- Upper half of a split clamp that holds a drone's landing hoop under its hub.
- Datum: the axis of the hoop, a level aluminium tube of 50 mm diameter with a 1.2 mm wall.
- Above: the hub's flat underside, 29 mm over the axis. Two M6 × 20 screws go up through a 2 mm plate into threaded parts, 41 mm to each side of the axis.
- Below: the clamp's other half. Its two M5 screws come up 30 mm to each side and reach 12 mm above the axis.
- The saddle goes on first; the hoop is then offered up from below.
- Loads: 750 N upward in a hard landing on one side; 500 N downward at full thrust without cargo, from the batteries on the frame.
- Outdoors. 240 a year.

The hoop's wall is thin, so the clamp has to hold it round its whole curve without crushing it. I mill the saddle from 6061, 16 mm wide, with a 50.2 mm bore. It stops 0.75 mm short of the tube's axis, so the two halves never meet and the screws really pinch.

Two ears, 8 mm thick, carry the M6 screws outside the clamp's body. After ear and plate, 10 mm of screw is left for the threads above. The ears stay reachable from below, so the saddle can be fixed before the heavy frame is lifted.

The M5 threads are 14 mm deep, and the screws use about 11 mm of that. Between thread and bore 2.4 mm of metal remains. Over the tube the crown is 3.9 mm thick and lies flat against the hub, so a landing load passes straight through it.

The model, in build123d:

```python
"""Leg saddle."""

from build123d import *

CLEAR = {3: 3.4, 4: 4.5, 5: 5.5, 6: 6.6, 8: 9, 12: 12.5, 16: 16.2}  # ISO 273 clearance holes; panel holes from 12
CLAMP_GAP = 0.75
HOOP_D = 50
LEG_CLAMP_W, LEG_CLAMP_H, LEG_CLAMP_HALF, LEG_SCREW_Y, LEG_THREAD = 16, 29, 35.5, 30, 14
LEG_EAR_HALF = 47
LEG_EAR_T = 8
LEG_BOLT_Y = 41


def level(z):
    return Plane.XY.offset(z)


def across(x):
    """The plane square to x, drawn in y and z."""
    return Plane.YZ.offset(x)


def figure(points, plane=Plane.XY):
    """A closed outline through (u, v) or (u, v, corner radius)."""
    with BuildSketch(plane) as sketch:
        with BuildLine():
            Polyline(*[p[:2] for p in points], close=True)
        make_face()
        for u, v, *radius in points:
            if radius:
                fillet(sketch.vertices().sort_by_distance((u, v, 0))[0], radius[0])
    return sketch.sketch


def discs(d, points=((0, 0),), plane=Plane.XY):
    with BuildSketch(plane) as sketch:
        with Locations(*points):
            Circle(d / 2)
    return sketch.sketch


def bore(d, points, plane, depth):
    """Holes from a face into the piece that is being built."""
    extrude(discs(d, points, plane), amount=-depth, mode=Mode.SUBTRACT)


LEG_EAR_HOLES, LEG_CLAMP_HOLES = ([(0, -y), (0, y)] for y in (LEG_BOLT_Y, LEG_SCREW_Y))


def leg_clamp_half(half):
    """Half of a split clamp round a hoop, from half of its profile."""
    with BuildPart() as clamp:
        extrude(figure(half + [(-y, z, *r) for y, z, *r in reversed(half)], across(0)), amount=LEG_CLAMP_W / 2, both=True)
        extrude(discs(HOOP_D + 0.2, plane=across(0)), amount=LEG_CLAMP_W, both=True, mode=Mode.SUBTRACT)
    return clamp.part


ear = LEG_CLAMP_H - LEG_EAR_T
with BuildPart() as saddle:
    add(leg_clamp_half([(LEG_CLAMP_HALF, CLAMP_GAP), (LEG_CLAMP_HALF, ear), (LEG_EAR_HALF, ear), (LEG_EAR_HALF, LEG_CLAMP_H)]))
    bore(CLEAR[6], LEG_EAR_HOLES, level(LEG_CLAMP_H), LEG_EAR_T)
    bore(5, LEG_CLAMP_HOLES, level(CLAMP_GAP + LEG_THREAD), LEG_THREAD)

result = saddle.part
```
